Design the driven axle of a magnetic crawler: it takes 40 N m, at peak 60, from a worm reducer's hollow shaft to a wheel and a chain sprocket. Measured outward from the inboard end of the inboard 6202 bearing, that bearing lies from 0 to 11 mm and a 20 mm lip seal from 11.5 to 17.5. The wheel's hub (bore 16) lies from 27.5 to 47.5, the sprocket (bore 16) from there to 68, a loose sleeve of 15.1 mm bore to 75.7, and the second 6202 to 86.7. The reducer's shaft, 15 mm bore, lies from -46.5 to -5. All three hubs have keyways for 5 mm keys. The wheel presses on the hull with up to 1 kN, and the chain pulls the sprocket with up to 1.5.

Sixty newton metres through a 15 mm reducer bore settles the steel. Even if I count only the 12 mm left under the key's seat, the shear is 16 x 60,000 / (pi x 12^3) = 177 MPa, which 42CrMo4 carries. The axle is turned, milled for two keys, and ground at the journals, the collar and the reducer's seat.

Diameters step so that wheel, sprocket and sleeve slide on from the outboard end: a 20 mm collar, a 15.97 mm seat, then a 15 mm journal. The collar does three jobs: its inner end stops the bearing, its surface runs in the seal, and its outer end at 27.5 mm locates the wheel.

One key, 36 mm long, spans wheel and sprocket, so both are driven from a single seat. The 16 mm seat ends at 67.5, half a millimetre short of the sprocket's face, so that the sleeve bears on the sprocket and not on the axle's step. The reducer's end is 14.97 mm, for a sliding fit, with a 28 mm key.

The model, in CadQuery:

```python
"""Drive axle."""

import cadquery as cq

LEAD_IN = 0.5
MODULE_IN = 178
MODULE_OUT = 270
MODULE_W = MODULE_OUT - MODULE_IN
WEB_X = 208
WEB_T = 20
SPROCKET_L = 20.5
SPROCKET_X = WEB_X + WEB_T
BEARING_BORE = 15
BEARING_W = 11
END_PLAY = 0.3
CUP_FLOOR = 2.5
COLLAR_D, HUB_BORE, SLIDE_FIT = 20, 16, 0.03
AXLE_X = MODULE_IN + CUP_FLOOR
AXLE_L = MODULE_W - 2 * CUP_FLOOR - END_PLAY
SLEEVE_X = SPROCKET_X + SPROCKET_L
KEY = 5
KEY_SUNK = 3
WHEEL_KEY_X, WHEEL_KEY_L, DRIVE_KEY_X, DRIVE_KEY_L = 228, 36, 156, 28
REDUCER_IN = 134


def half_section(corners):
    """The section (radius, height) of a round piece."""
    return cq.Workplane("XZ").polyline(corners).close()


def key_outline(d, z, length):
    """The floor of a key's seat in a shaft along z, toward +x."""
    return cq.Workplane("YZ", origin=(d / 2 - KEY_SUNK, 0, z)).slot2D(length, KEY, 90)


def axle(inner_end):
    """Journals 15 k6, a collar for the inner lip seal, and a keyed seat for wheel and sprocket"""
    journal, collar, seat = BEARING_BORE / 2, COLLAR_D / 2, (HUB_BORE - SLIDE_FIT) / 2
    shoulder, step = WEB_X - AXLE_X, SLEEVE_X - AXLE_X - 0.5
    piece = half_section([
        *inner_end,
        (journal, BEARING_W),
        (collar - LEAD_IN, BEARING_W),
        (collar, BEARING_W + LEAD_IN),
        (collar, shoulder),
        (seat, shoulder),
        (seat, step - LEAD_IN),
        (journal, step),
        (journal, AXLE_L - LEAD_IN),
        (journal - LEAD_IN, AXLE_L),
        (0, AXLE_L),
    ]).revolve(360, (0, 0), (0, 1))
    return piece.cut(key_outline(HUB_BORE, WHEEL_KEY_X - AXLE_X, WHEEL_KEY_L).extrude(KEY))


stub, end = (BEARING_BORE - SLIDE_FIT) / 2, REDUCER_IN + 1 - AXLE_X
blank = axle([(0, end), (stub - LEAD_IN, end), (stub, end + LEAD_IN), (stub, -1), (BEARING_BORE / 2, 0)])

result = blank.cut(key_outline(BEARING_BORE, DRIVE_KEY_X - AXLE_X, DRIVE_KEY_L).extrude(KEY))
```
